Needed: the sun gear of the output stage in a two-stage planetary reducer, 600 a year. A carrier plate from the first stage drives it. Heights are from the planets' front faces.

- It meshes with four planets of 19 teeth, module 0.8, 20°, without profile shift, 10 mm wide, their centres 15.2 mm off the axis. Their teeth are 0.04 mm thinner than nominal, which is all the backlash of a mesh.
- A thrust shim 16 mm across lies 0.1 mm in front of the datum.
- From 10.6 to 14.1 mm it passes through a 17.2 mm hole.
- The steel carrier plate lies from 16.5 to 20.5 mm. The hole in it is yours to specify, up to 18 mm across. The two must turn as one.
- Other planets turn 0.3 mm behind the plate.
- A 2.49 mm rod runs through on the axis at another speed.
- Torque: 32.5 N m for 2 s, at up to 268 rpm. Greased.

The centre distance and the planets fix 19 teeth at module 0.8. Each mesh carries 32.5 / 4 / 0.0076 = 1.07 kN, which I estimate at 1.6 GPa on the flanks, so the gear is 16MnCr5, case-hardened.

The same teeth also make the drive to the carrier. I hob the blank from end to end, and its last 4 mm are turned down to 16 mm, which leaves stub teeth for a broached hole. With that hole 14.3 mm inside, 19 teeth bear over 0.85 × 4 mm each: 32.5 / 0.0076 / 65 mm² = 66 MPa. No key or second cutter is needed, and the shoulder at 16.5 mm sets the plate's height. The hole is 15.97 mm across the bottoms of its gaps, a press fit of 0.03 mm on the stub teeth's tips that keeps the plate on the shoulder and off the planets behind it. Each gap is 0.01 mm wider than its tooth.

A 9 mm bore clears the rod and takes out weight. Under the tooth roots, 13.2 mm across, the tube sees about 92 MPa in torsion. The end is flush with the plate at 20.5 mm.

CAD program (build123d, mm):

```python
"""Second sun."""

import math
from collections import namedtuple
from build123d import *

EDGE = 0.3  # broken edges and lead-ins
END_PLAY = 0.1  # each side of a planet or sun
CARRIER_BEARING = (40, 52, 7)  # 6808, the rear bearing, behind the second stage's planets: bore, outside, width
SECOND_SHIM = (6, 12, 0.5)  # DIN 988
Gear = namedtuple("Gear", "module teeth shift")
SECOND_SUN = Gear(0.8, 19, 0)
SECOND_FACE = 10
PRESSURE_ANGLE = 20
SUN_BORE = 9
SPLINE_D = 16
FLANGE_H = 8
ROOF_CLEAR = 0.4  # from the upper shims to the rear bearing
NUT_H = 2.4
CARRIER_T = 4
Z_SECOND = FLANGE_H + SECOND_SHIM[2] + END_PLAY
Z_ROOF = Z_SECOND + SECOND_FACE + END_PLAY + SECOND_SHIM[2]
Z_CARRIER_BEARING = Z_ROOF + ROOF_CLEAR
Z_NUT = Z_CARRIER_BEARING + CARRIER_BEARING[2]
Z_RIM = Z_NUT + NUT_H
Z_CARRIER_TOP = Z_RIM + END_PLAY
SUN_H = Z_CARRIER_TOP - Z_SECOND


def polar(radius, angle):
    return radius * math.cos(math.radians(angle)), radius * math.sin(math.radians(angle))


def chamfered(corners):
    """The points of a section, with its chamfers cut."""
    points = []
    for k, corner in enumerate(corners):
        here = corner[:2]
        if len(corner) == 2:
            points.append(here)
            continue
        for other in (corners[k - 1][:2], corners[(k + 1) % len(corners)][:2]):
            share = corner[2] / math.dist(here, other)
            points.append(tuple(a + (b - a) * share for a, b in zip(here, other)))
    return points


def section(corners):
    with BuildSketch(Plane.XZ, mode=Mode.PRIVATE) as sketch:
        Polygon(*chamfered(corners), align=None)
    return sketch.sketch


def gear_r(gear, modules):
    """The radius so many modules above the teeth's reference line: 1 at a tip, -1.25 at a root."""
    return gear.module * (gear.teeth / 2 + gear.shift + modules)


def base_r(gear):
    return gear.module * gear.teeth / 2 * math.cos(math.radians(PRESSURE_ANGLE))


def flank(gear, radius, thinning):
    """Half the angle of an involute tooth at that radius."""
    involute = lambda angle: math.tan(angle) - angle
    pressure = math.radians(PRESSURE_ANGLE)
    thickness = gear.module * (math.pi / 2 + 2 * gear.shift * math.tan(pressure)) - thinning
    return math.degrees(thickness / (gear.module * gear.teeth) + involute(pressure) - involute(math.acos(min(base_r(gear) / radius, 1))))


def gear_outline(gear, root_r, flank_from, flank_to, tip_r, thinning=0, turn=0):
    """Spur teeth with one on +x: involute flanks, joined by arcs through root and tip. A ring gear's gaps have the shape of such teeth."""
    radii, step, edges = (flank_from, (flank_from + flank_to) / 2, flank_to), 360 / gear.teeth, []
    for k in range(gear.teeth):
        middle = turn + k * step
        rising, falling = ([polar(r, middle + side * flank(gear, r, thinning)) for r in radii] for side in (-1, 1))
        root = (falling[0], polar(root_r, middle + step / 2), polar(flank_from, middle + step - flank(gear, flank_from, thinning)))
        edges += [Edge.make_three_point_arc(*points) for points in (rising, (rising[-1], polar(tip_r, middle), falling[-1]), falling[::-1], root)]
    return Face(Wire(edges))


def outer_teeth(gear, thinning=0):
    return gear_outline(gear, gear_r(gear, -1.25), max(base_r(gear), gear_r(gear, -0.8)), gear_r(gear, 1.1), gear_r(gear, 1.1), thinning)


bore, tip, stub = SUN_BORE / 2, gear_r(SECOND_SUN, 1), SPLINE_D / 2
with BuildPart() as sun:
    revolve(section([(bore, 0), (tip, 0, EDGE), (tip, SUN_H - CARRIER_T), (stub, SUN_H - CARRIER_T), (stub, SUN_H, EDGE), (bore, SUN_H)]), Axis.Z)
    extrude(outer_teeth(SECOND_SUN), SUN_H, dir=(0, 0, 1), mode=Mode.INTERSECT)

result = sun.part
```
